This plate closes the right side of a sealed robot hull, carries a wheel drive and takes the battery from outside. Datum: drive axis on the hull's side face; x rearward, y up, z into the hull.
- Hull side: x −68 to 359, y −59 to 57, with 18 M3 inserts. Dry room's mouth: x −47 to 200, y −44 to 51, with two 7 mm ribs that hang from its top to y 47.5 at x 58 and 108. Its 3 mm sponge gasket is squeezed to 1.8.
- Drive: 48 mm nose on the datum, six M4 screws on a 59 mm circle, and round them a 68 × 2 O-ring that seals on the plate's inner face; 1,010 N in bumps.
- Pack: 112 × 62 × 127 mm, 1.4 kg, centred on x 139, y 0, from z −18 to 109, pressed inward with 100 N.
- Its plug: M20 with a flat, 2 mm flange with an O-ring under it, at x 170.
- Gear case ends at x 77; leads begin at z 115 behind the pack and at y 35.5 above it.
- Belt guide: back at z −12, six M3 screws.
- Idler axle: 15 mm, at x 290.
- No water may enter the dry room. 300 a year.

The pack has to reach deep into a room that must stay dry. I mould its well in one with the plate, in PC-ABS, so that only the plug's 20.2 mm flatted hole pierces it.

The well is 113 × 63 mm at its floor, 0.5 mm clear of the pack on each side. Over its 115 mm depth, 0.6° of draft opens it to 115.4 × 65.4. With 2.5 mm walls it fits between gear case and bulkhead; 1° would bring it to x 200, against the bulkhead. Two 2 mm stops match the plug's flange, so the pack sits square.

The plate is 4 mm thick. Its gasket groove is 1.8 deep, so the sponge is squeezed correctly once plate and hull touch. Lips 3 mm high locate the plate in the mouth with 0.2 mm play. Six 8 mm posts carry the belt guide. The idler's boss spreads to 58 mm at its foot and is cored from behind, to avoid a thick lump.

The part in build123d (millimetres):

```python
"""Right plate. The axes run as in the brief, but z = 0 is the hull's middle plane, 77 mm in from the side face; sizes in _U are measured from there."""

import math
from build123d import *

TYRE_R = 127
AXLE_Z = TYRE_R
DRAFT = 1  # degrees
DEEP_DRAFT = 0.6  # on the long cores
WALL = 3
COVE_R = 1.2
BOSS_D = 8
INSERT_HOLE = {3: 4, 4: 5}  # brass heat-set inserts, by thread
CLEARANCE = {2: 2.4, 3: 3.4, 4: 4.5, 6: 6.6, 8: 9, 12: 13}  # ISO 273 medium
INSERT_DEPTH = 6
HULL_U = 77
RAIL_H, DECK_H, SKIRT_H = 57, 54, -59
BELLY_H = 80 - AXLE_Z  # ground clearance
NOSE_X, NOSE_CORNER_X = -68, -51
TAIL_ARC = [(332, RAIL_H), (347, 37), (356, 14)]
TAIL_NOTCH = [(350, 13), (352, -24), (359, -31), (340, SKIRT_H)]  # the foot is cut back, so that the casters swing by with room for their play
CORNER_R = 5
FRONT_WALL_X = -50
FRONT_CHAMFER = 7
BULKHEAD_X = 200
SEAL_LAND = 4.5  # end face of the dry room
RIB_X, RIB_W, RIB_H = (58, 108), 7, 47.5  # under the deck
TOP_SCREW_H, SKIRT_SCREW_H, SKIRT_SCREW_X = 51.5, -53, (-25, 71, 140)
RIB_SCREWS = [(x, TOP_SCREW_H) for x in RIB_X]
BROW_SCREW = (-49, TOP_SCREW_H)  # draws the plate's top front corner onto the gasket
TOP_SCREWS = RIB_SCREWS + [BROW_SCREW]  # they lie in the gasket's groove or close beside it, so their heads are not sunk
BULKHEAD_SCREWS = [(BULKHEAD_X + 11, h) for h in (44, 4, -36)]
ROOM_SCREWS = TOP_SCREWS + BULKHEAD_SCREWS + [(-59, 0), *[(x, SKIRT_SCREW_H) for x in SKIRT_SCREW_X]]
RIGHT_SCREWS = ROOM_SCREWS + [(296, 45), (334, 30), (342, -23), (319, -50), (263, -50), (243, 46), (232, 0), (222, -42)]
HULL_GASKET_GAP = 1.8
PLATE_T, PLATE_EDGE_R = 4, 1
PLATE_U = HULL_U + PLATE_T
SCREW_SINK_D, SCREW_SINK = 7.5, 1.6
LIP_T, LIP_H, LIP_PLAY = 3, 3, 0.2  # lips that locate the plate in the dry room and carry the deck
TOP_LIPS = [(8, 82), (83, 34), (155, 78)]  # middle, length
REAR_AXLE_X, REAR_BORE = 290, 16
RIGHT_BOSS_D, RIGHT_BOSS_TOP_D, RIGHT_BOSS_H = 58, 44, 8
POD_X = 139
POD_SCREW_X, POD_SCREW_H = 40, 41
BATTERY = (112, 62, 127)
BATTERY_END_U = 95  # outer end, on the right
WELL_PLAY, WELL_WALL, WELL_R = 0.5, 2.5, 4
PLUG_X = 170
PLUG_THREAD = 20
PLUG_FLANGE_T = 2
PLUG_FLAT = 9
WELL_FLOOR_U = BATTERY[2] - BATTERY_END_U + PLUG_FLANGE_T
POD_BACK = 8
EAR_SCREWS = [(-79, -54), (79, -54)]


def polar(start, length, angle):
    return start[0] + length * math.cos(math.radians(angle)), start[1] + length * math.sin(math.radians(angle))


NOSE_D = 48
MOUNT_R, MOUNT_ANGLES = 29.5, range(30, 360, 60)


def upright(x):
    """The upright plane at x, facing the tail; its x is the height, its y points to the left side."""
    return Plane((x, 0, 0), x_dir=(0, 1, 0), z_dir=(1, 0, 0))


def outline(points, radius=0):
    """The face inside the points; it faces up, whichever way round they run."""
    points = list(points)
    clockwise = sum((b[0] - a[0]) * (b[1] + a[1]) for a, b in zip(points, points[1:] + points[:1])) > 0
    with BuildSketch() as sketch:
        with BuildLine():
            Polyline(*(points[::-1] if clockwise else points), close=True)
        make_face()
        if radius:
            fillet(sketch.vertices(), radius)
    return sketch.sketch.face() if sketch.sketch.face().normal_at().Z > 0 else -sketch.sketch.face()


def drafted(face, start, end, draft=DRAFT):
    """A face of the XY plane, drawn from z = start to z = end and narrowing on the way."""
    prism = Solid.extrude_taper(face if face.normal_at().Z > 0 else -face, (0, 0, abs(end - start)), draft)
    return (prism if end > start else prism.mirror(Plane.XY)).moved(Pos(0, 0, start))


def edges_at(shape, z):
    return shape.edges().filter_by_position(Axis.Z, z - 0.01, z + 0.01)


def pocket(face, start, end, draft=DRAFT, radius=COVE_R):
    """A drafted hollow with a fillet round its floor."""
    hollow = drafted(face, start, end, draft)
    return hollow.fillet(radius, edges_at(hollow, end))


def peg(at, d, start, end, draft=DRAFT):
    """A round boss or core pin that narrows from z = start to z = end."""
    length = abs(end - start)
    return Solid.make_cone(d / 2, d / 2 - length * math.tan(math.radians(draft)), length, Plane((*at, start), z_dir=(0, 0, end - start)))


def coved(solid, root, radius=COVE_R):
    """A boss or wall with a fillet round its root, which lies at the height `root`."""
    box = solid.bounding_box()
    way = 1 if box.center().Z > root else -1
    ground = Solid.make_box(box.size.X + 8 * radius, box.size.Y + 8 * radius, 1).moved(Pos(box.min.X - 4 * radius, box.min.Y - 4 * radius, root - (way > 0)))
    both = solid.fuse(ground).solid()
    foot = [e for f in both.faces().filter_by_position(Axis.Z, root - 0.01, root + 0.01) for w in f.inner_wires() for e in w.edges()]
    return both.fillet(radius, foot).cut(ground).solid()


def drilled(at, d, start, end):
    return Solid.make_cylinder(d / 2, abs(end - start), Plane((*at, start), z_dir=(0, 0, end - start)))


def turned(points):
    """The solid of revolution about Z through (radius, z) points."""
    return Solid.revolve(Plane.XZ * outline(points), 360, Axis.Z)


def rounded(size, radius, at=(0, 0)):
    with BuildSketch() as sketch:
        with Locations(at):
            RectangleRounded(*size, radius)
    return sketch.sketch.face()


def side_outline():
    with BuildSketch() as sketch:
        with BuildLine():
            ThreePointArc((NOSE_CORNER_X, RAIL_H), (NOSE_X, 0), (NOSE_CORNER_X + 1, SKIRT_H))
            Polyline((NOSE_CORNER_X + 1, SKIRT_H), *TAIL_NOTCH[::-1], TAIL_ARC[2])
            ThreePointArc(*TAIL_ARC[::-1])
            Line(TAIL_ARC[0], (NOSE_CORNER_X, RAIL_H))
        make_face()
        fillet([v for v in sketch.vertices() if v.Y > RAIL_H - 1 or v.Y < SKIRT_H + 1], CORNER_R)
    return sketch.sketch.face()


def room_outline(grow=0.0, ribs=True):
    """The mouth of the dry room."""
    front, rear = FRONT_WALL_X + WALL - grow, BULKHEAD_X + grow
    top, foot, cut = DECK_H - WALL + grow, BELLY_H + WALL - grow, FRONT_CHAMFER + 2 + grow * (2 - math.sqrt(2))
    points = [(front + cut, top), (front, top - cut), (front, foot), (rear, foot), (rear, top)]
    for x in RIB_X[::-1] if ribs else ():
        half = RIB_W / 2 - grow
        points += [(x + half + 1, top), (x + half - 1, RIB_H + grow), (x - half + 1, RIB_H + grow), (x - half - 1, top)]
    return outline(points, 1.5)


def gasket_outline(grow=0.0):
    with BuildSketch() as sketch:
        add(room_outline(SEAL_LAND - 0.7 + grow, ribs=False))
        add(room_outline(-grow), mode=Mode.SUBTRACT)
    return sketch.sketch.face()


def side_plate(side, screws):
    """What both side plates share: outline, gasket groove, screw seats, the bore for the drive's nose and the belt guide's posts."""
    inner, outer = side * HULL_U, side * PLATE_U
    inset = WALL + LIP_PLAY + LIP_T / 2
    lips = [((length, LIP_T), (x, DECK_H - inset)) for x, length in TOP_LIPS]
    lips += [((100, LIP_T), (POD_X, BELLY_H + inset)), ((LIP_T, 60), (FRONT_WALL_X + inset, 0))]
    with BuildPart() as plate:
        add(drafted(side_outline(), inner, outer))
        fillet(plate.edges().group_by(Axis.Z)[-1 if side > 0 else 0], PLATE_EDGE_R)
        add(Solid.extrude(Pos(0, 0, inner) * gasket_outline(0.6), (0, 0, side * HULL_GASKET_GAP)), mode=Mode.SUBTRACT)
        add([drafted(rounded(size, 0.8, at), inner + side * HULL_GASKET_GAP, inner - side * LIP_H) for size, at in lips])
        add([drilled(p, CLEARANCE[3], inner, outer) for p in screws], mode=Mode.SUBTRACT)
        add([drilled(p, SCREW_SINK_D, outer, outer - side * SCREW_SINK) for p in screws if p not in TOP_SCREWS], mode=Mode.SUBTRACT)
        add(peg((0, 0), NOSE_D + 0.3, inner, outer), mode=Mode.SUBTRACT)
        add([drilled(polar((0, 0), MOUNT_R, a), CLEARANCE[4], inner, outer) for a in MOUNT_ANGLES], mode=Mode.SUBTRACT)
        posts = [(POD_X + a * POD_SCREW_X, b * POD_SCREW_H) for a in (-1, 1) for b in (-1, 1)]
        posts += [(POD_X + x, h) for x, h in EAR_SCREWS if side < 0]
        top = outer + side * POD_BACK
        add([peg(p, BOSS_D, outer, top) for p in posts])
        add([drilled(p, INSERT_HOLE[3], top, top - side * (INSERT_DEPTH + 2)) for p in posts], mode=Mode.SUBTRACT)
    return plate.part


def well_outline(grow):
    """The battery well's section at its mouth, which is wider than its floor by the draft."""
    more = 2 * (grow + WELL_PLAY + (PLATE_U + WELL_FLOOR_U) * math.tan(math.radians(DEEP_DRAFT)))
    return rounded((round(BATTERY[0] + more, 1), round(BATTERY[1] + more, 1)), WELL_R + grow, (POD_X, 0))


def plug_section(play=0.0):
    """The battery plug's thread with its flat."""
    with BuildSketch() as sketch:
        Circle(PLUG_THREAD / 2 + play)
        with Locations((0, PLUG_FLAT + play)):
            Rectangle(PLUG_THREAD, PLUG_THREAD, align=(Align.CENTER, Align.MIN), mode=Mode.SUBTRACT)
    return sketch.sketch.face()


rear, top = (REAR_AXLE_X, 0), -PLATE_U - RIGHT_BOSS_H
foot, crown, bore = RIGHT_BOSS_D / 2, RIGHT_BOSS_TOP_D / 2, REAR_BORE / 2
with BuildPart() as plate:
    add(side_plate(-1, RIGHT_SCREWS))
    add(coved(turned([(0, -PLATE_U), (foot, -PLATE_U), (crown, top), (0, top)]), -PLATE_U).moved(Pos(*rear)))
    add(peg(rear, REAR_BORE, top, -HULL_U), mode=Mode.SUBTRACT)
    hollow = turned([(bore + WALL, -HULL_U), (foot - 1, -HULL_U), (crown - 1.5, top + WALL), (bore + WALL + 0.3, top + WALL)]).moved(Pos(*rear))
    add(hollow.fillet(COVE_R, edges_at(hollow, top + WALL)), mode=Mode.SUBTRACT)  # cored from behind
    well = drafted(well_outline(WELL_WALL), -HULL_U, WELL_FLOOR_U + WELL_WALL, DEEP_DRAFT)
    add([well, coved(well, -HULL_U).split(upright(POD_X + BATTERY[0] / 2), Keep.BOTTOM)])  # the root's fillet ends short of the bulkhead's gasket
    add(pocket(well_outline(0), -PLATE_U, WELL_FLOOR_U, DEEP_DRAFT), mode=Mode.SUBTRACT)
    extrude(Pos(PLUG_X, 0, WELL_FLOOR_U) * plug_section(0.1), amount=WELL_WALL, dir=(0, 0, 1), mode=Mode.SUBTRACT)
    add([peg((2 * POD_X - PLUG_X, h), 4, WELL_FLOOR_U, WELL_FLOOR_U - PLUG_FLANGE_T) for h in (-18, 18)])  # the battery's stops

result = plate.part
```
